Design the upright that carries the bridge of a floor-standing welding gantry. We need 120 a year, two per machine, identical left and right.

Heights are from its lower end, which is welded to a 50 mm wide floor tube. The upper end is at 1,009 mm, under the bridge plate. Tubes 50 mm square are welded to it, centred at 572 mm (deck), 619 mm (rear shelf) and 984 mm (bridge). The deck's corner notch leaves 52 mm across by 102 mm front to back.

The weld head pushes the bridge up with 148 N, 340 mm ahead of the post's middle. Bending of the post between deck and bridge may lift the head by 0.05 mm at most.

A cabinet hangs on the front by M4 screws at 140 and 420 mm. An air unit hangs on the back by M4 screws at 455 and 485 mm. Both pairs are on the centreline. The left post carries no air unit; there the back hole at 455 mm takes the screw of the stand's earth lug, 9 mm across. Indoor use.

The lift limit sets the section. The moment is 148 N x 340 mm = 50 N m over 412 mm. A 50 x 50 x 4 mm tube has a second moment of 0.25 million mm⁴ and would let the head rise 0.13 mm. A 50 x 100 x 4 mm tube with its long side front to back has 1.39 million mm⁴ and gives 0.02 mm. It also fits the 52 x 102 mm notch and matches the 50 mm floor tube.

S235 box tube is stocked and welds well, so the post is a sawn length of 1,009 mm with square ends. The four M4 holes are tapped straight through the 4 mm wall, which gives almost six threads, enough for light equipment. Every post gets both the cabinet holes and the air-unit holes, so left and right are one part. The cut ends are deburred before welding, and the post is powder coated with the finished stand. For the coating the threads are plugged, and on the left post a spot 12 mm across is masked round the back hole at 455 mm, so that the earth lug bears on bare steel.

The part in CadQuery (millimetres):

```python
"""Post. Origin: the middle of its length, 504.5 mm above its lower end.

The heights among the constants count from the floor, 130 mm below the lower end.
"""

import cadquery as cq

SIDES = (-1, 1)


def grid(a, b):
    """The four corners of a centred a x b hole pattern."""
    return [(i * a / 2, j * b / 2) for i in SIDES for j in SIDES]


def row(count, pitch):
    """Evenly spaced places about zero."""
    return [(k - (count - 1) / 2) * pitch for k in range(count)]


WIDTH, TUBE, TUBE_WALL, TUBE_R, POST_DEPTH = 800, 50, 4, 5, 100
BRIDGE_Z = 1152
PLATE = 12
POST_X = (WIDTH - TUBE) / 2
RUNNER_TOP = 130
SHIM_T = 1
POST_LENGTH = BRIDGE_Z - PLATE - SHIM_T - RUNNER_TOP
CABINET_Z = 410
CABINET_HOLES = grid(2 * POST_X, 280)
REGULATOR_Z = 600
REGULATOR_HOLES = row(2, 30)


def box_tube(length, w=TUBE, h=TUBE):
    bore = (
        cq.Workplane("XY")
        .box(w - 2 * TUBE_WALL, h - 2 * TUBE_WALL, length)
        .edges("|Z")
        .fillet(TUBE_R - TUBE_WALL)
    )
    return cq.Workplane("XY").box(w, h, length).edges("|Z").fillet(TUBE_R).cut(bore)


def make_post():
    middle = RUNNER_TOP + POST_LENGTH / 2
    cabinet_taps = (
        cq.Workplane("XZ", origin=(0, -POST_DEPTH / 2, 0))
        .pushPoints([(0, CABINET_Z + z - middle) for _, z in CABINET_HOLES[:2]])
        .circle(4 / 2)
        .extrude(-TUBE_WALL)
    )
    regulator_taps = (
        cq.Workplane("XZ", origin=(0, POST_DEPTH / 2, 0))
        .pushPoints([(0, REGULATOR_Z + z - middle) for z in REGULATOR_HOLES])
        .circle(4 / 2)
        .extrude(TUBE_WALL)
    )
    return box_tube(POST_LENGTH, h=POST_DEPTH).cut(cabinet_taps).cut(regulator_taps)


result = make_post()
```
